- Job: stiffen a side cheek of a felling head's tilt frame where the cheek steps outward. 120 a year.
- The cheek is 10 mm S355 plate, 169 mm wide at the step. Going down from the upper bend, its inner face moves 34 mm outward over 73 mm. The inner face's radii are 32 mm at the upper bend and 22 mm at the lower.
- A 52 mm pivot boss sits in the cheek, centred 196 mm below the upper bend.
- A 6 mm front plate ties the two cheeks together near their front edges, from 100 mm above the upper bend upward.
- Load: a hydraulic cylinder pushes the cheek's upper end away from the boss. This stretches each cheek with about 37.5 kN and tries to straighten the step.
- Room: 47 mm inward from the upper inner face, but only 32 mm from 24 mm below the upper bend downward, where a lug of the grapple stands; and 19 mm back from the cheek's front edge.
- The rib is welded to the cheek and painted with it. It works outdoors under repeated load.

The 34 mm step turns 37.5 kN into 1.28 kNm at the upper bend. The bare cheek, 169 × 10 mm, would see about 450 MPa there, beyond S355's yield.

A rib on edge adds depth where it counts. I cut it from 10 mm S355, so it welds like the cheek. It is about 34 mm deep at the upper bend and 43 mm at the lower. With the whole cheek width working, stress at the rib's free edge is roughly 250 MPa at the upper bend, and stays so up to the front plate. It is compression, because the pull tries to straighten the step, and the cheek's own tension is taken off. That is still high for a welded part under repeated load, so it needs a strain test.

One edge follows the cheek's inner face through both bends. The other rises from the lower end in long slopes with radii of 40 to 100 mm, then runs level from the upper bend to the rib's top. The rib is 338 mm long and tapers to 5 mm at its lower end. This lets stiffness fade out there instead of stopping at a step. At the upper end a taper would come too soon: above the bend the pull keeps its full 34 mm lever, and by the same sum the edge passes yield where the rib is less than about 26.5 mm deep. A 300 mm rib that tapers to 4 mm would do so from about 25 mm above the bend. So the rib keeps its 34 mm depth up to the front plate, laps behind it by 15 mm and is welded to it. A gap of 1 to 2 mm is left between them, so those fillets are made thicker by as much. The rib reaches this weld at full stress, so the strain test must cover it too. Laser cutting gives the whole outline without machining.

CAD program (FreeCAD, mm):

```python
"""Cheek rib.

x runs down the cheek, with the upper bend of its inner face at x = -213.
y runs inward, with the upper inner face at y = -98. z = 0 is the middle of the rib's thickness.
"""

import math
import FreeCAD as App
import Part
from FreeCAD import Vector

CHEEK_T, CHEEK_BEND = 10, 22
CHEEK_HIGH, CHEEK_LOW = 108, 142                # outer faces above and below the joggle
JOGGLE = (-215, -142)                           # x where the joggle begins and ends, on the outer face
CHEEK_RIB_T = 10
# free edge; above the upper bend it runs level, and laps the front plate, which begins at x = -313, by 15
CHEEK_RIB = [(10, -127), (-90, -109, 100), (-150, -84, 60), (-209, -64, 40), (-328, -64)]


def polar(r, degrees, about=(0, 0)):
    return (about[0] + r * math.cos(math.radians(degrees)), about[1] + r * math.sin(math.radians(degrees)))


def heading(a, b):
    return math.degrees(math.atan2(b[1] - a[1], b[0] - a[0]))


def outline(corners):
    """A polygon of corners (x, y) or (x, y, radius)."""
    points, ends = [Vector(c[0], c[1], 0) for c in corners], []
    for k, corner in enumerate(corners):
        a, b = [(points[j % len(points)] - points[k]).normalize() for j in (k - 1, k + 1)]
        radius, half = (corner[2] if len(corner) > 2 else 0), a.getAngle(b) / 2
        middle = points[k] + (a + b).normalize() * (radius * (1 / math.sin(half) - 1))
        start, end = [points[k] + way * (radius / math.tan(half)) for way in (a, b)]
        ends.append((start, middle, end))
    edges = []
    for k, (start, middle, end) in enumerate(ends):
        edges.append(Part.LineSegment(ends[k - 1][2], start).toShape())
        if len(corners[k]) > 2 and corners[k][2]:
            edges.append(Part.Arc(start, middle, end).toShape())
    return Part.Face(Part.Wire(edges))


def beside(points, gap):
    """The same line of corners, gap to its left."""
    ways = [heading(a, b) for a, b in zip(points, points[1:])]
    turns = [(a, (b - a + 180) % 360 - 180) for a, b in zip(ways[:1] + ways, ways + ways[-1:])]
    return [(*polar(gap / math.cos(math.radians(turn / 2)), way + turn / 2 + 90, p), turn) for p, (way, turn) in zip(points, turns)]


CHEEK_LINE = [(-480, -CHEEK_HIGH), (JOGGLE[0], -CHEEK_HIGH), (JOGGLE[1], -CHEEK_LOW), (120, -CHEEK_LOW)]
CHEEK_INSIDE = [(s, y, (CHEEK_BEND if turn > 0 else CHEEK_BEND + CHEEK_T) * bool(turn)) for s, y, turn in beside(CHEEK_LINE, CHEEK_T)]

edge = [(CHEEK_RIB[-1][0], CHEEK_INSIDE[0][1]), *CHEEK_INSIDE[1:3], (CHEEK_RIB[0][0], CHEEK_INSIDE[3][1])]
rib = outline(edge + CHEEK_RIB).extrude(Vector(0, 0, CHEEK_RIB_T))

result = rib.translated(Vector(0, 0, -CHEEK_RIB_T / 2))
Part.show(result)
```
